A toy boat carries two AAA cells in line in a plastic trough. One of these contacts stands at each end, the same part for plus and minus. Heights are from the trough's floor.
- Trough: 11 mm wide at the floor, 11.4 mm at the rim, 11 mm deep.
- The contact stands between the end wall and two low ribs, 0.6 mm apart at the floor.
- Floor: 1.5 mm thick, with a slot 3.4 × 1 mm on the centreline, open below, to hold the contact down.
- Cell axis 7.3 mm up. At the plus end a nub 3.7 mm across presses on it; at the minus end a coil spring 6 mm across is soldered on.
- At the plus end a lead 0.9 mm over its insulation is soldered on 2.7 mm up, 3.7 mm off centre, on either side. At the minus end a fuse's 0.5 mm leg is soldered on below the floor.
- Cell pressure up to 4.5 N, current 0.18 A. Damp air.
- 100,000 a year.

Brass strip 0.4 mm thick conducts well, takes solder and bends without cracking. Nickel plating keeps the face bright in damp air. The blank comes flat from one stamping die.

The plate is 10.6 mm square with rounded corners. That width passes the narrow end of the trough, and the height covers the soldered spring, whose top coil reaches 10.3 mm.

Two 1 mm holes stand 2.7 mm above the lower edge, one on each side. With both there, the lead can come from either side.

A tail 3 mm wide drops through the floor's slot. It's bent over only once the contact is in place, away from the cells, and its last 1.5 mm lies flat: 1.1 mm under the floor and the end wall, and 0.4 mm out past that wall. So the plate can't lift out when a child pulls at a cell, and it needs no screw or glue. At the minus end the fuse's leg is soldered to that tail.

The part in build123d (millimetres):

```python
"""Contact."""

from functools import cache
from build123d import *

WALL = 1.5
RIB_DRAFT = 0.6
DECK_Z = 31  # underside of the trough's floor; heights named _Z are measured from the table under the boat's stand
CONTACT_T = 0.4
CONTACT_W = 10.6
CONTACT_H = 10.6
CONTACT_R = 0.8
TAG_Y = 3.7
TAG_Z = 35.2
TAIL_W, TAIL_L, TAIL_R = 3, 1.5, 0.4  # a contact's tail passes through the floor and is bent over under it
FLOOR_Z = DECK_Z + WALL
TAIL_Z = DECK_Z - 0.05 - CONTACT_T
X = Vector(1, 0, 0)
Z = Vector(0, 0, 1)


def pad(at, way, length, width, height, draft=RIB_DRAFT, corner=0, mode=Mode.ADD, along=X):
    """A rib, block or pocket, length x width at its root and narrowing along way."""
    with BuildSketch(Plane(at, x_dir=along, z_dir=way)) as root:
        RectangleRounded(length, width, corner) if corner else Rectangle(length, width)
    return extrude(root.sketch, amount=height, taper=draft, mode=mode)


TAG_HOLES, TAG_HOLE_D = [(side * TAG_Y, TAG_Z - FLOOR_Z - CONTACT_H / 2) for side in (1, -1)], 1
TAIL_DROP = FLOOR_Z - TAIL_Z - CONTACT_T - TAIL_R  # from the plate's lower edge to the bend


@cache
def make_contact():
    """The cells are on its +Z side, and its tail is bent away from them.
    Y points up; the origin is the middle of the plate's back, 5.3 mm above the trough's floor."""
    knee = -CONTACT_H / 2 - TAIL_DROP
    with BuildPart() as contact:
        with BuildSketch():
            RectangleRounded(CONTACT_W, CONTACT_H, CONTACT_R)
            Rectangle(TAIL_W, -knee, align=(Align.CENTER, Align.MAX))
            with Locations(TAG_HOLES):
                Circle(TAG_HOLE_D / 2, mode=Mode.SUBTRACT)
        extrude(amount=CONTACT_T)
        revolve(faces().sort_by(Axis.Y)[0], Axis((0, knee, -TAIL_R), X), 90)
        pad((0, knee - TAIL_R - CONTACT_T / 2, -TAIL_R), -Z, TAIL_W, CONTACT_T, TAIL_L, 0)
    return contact.part


result = make_contact()
```
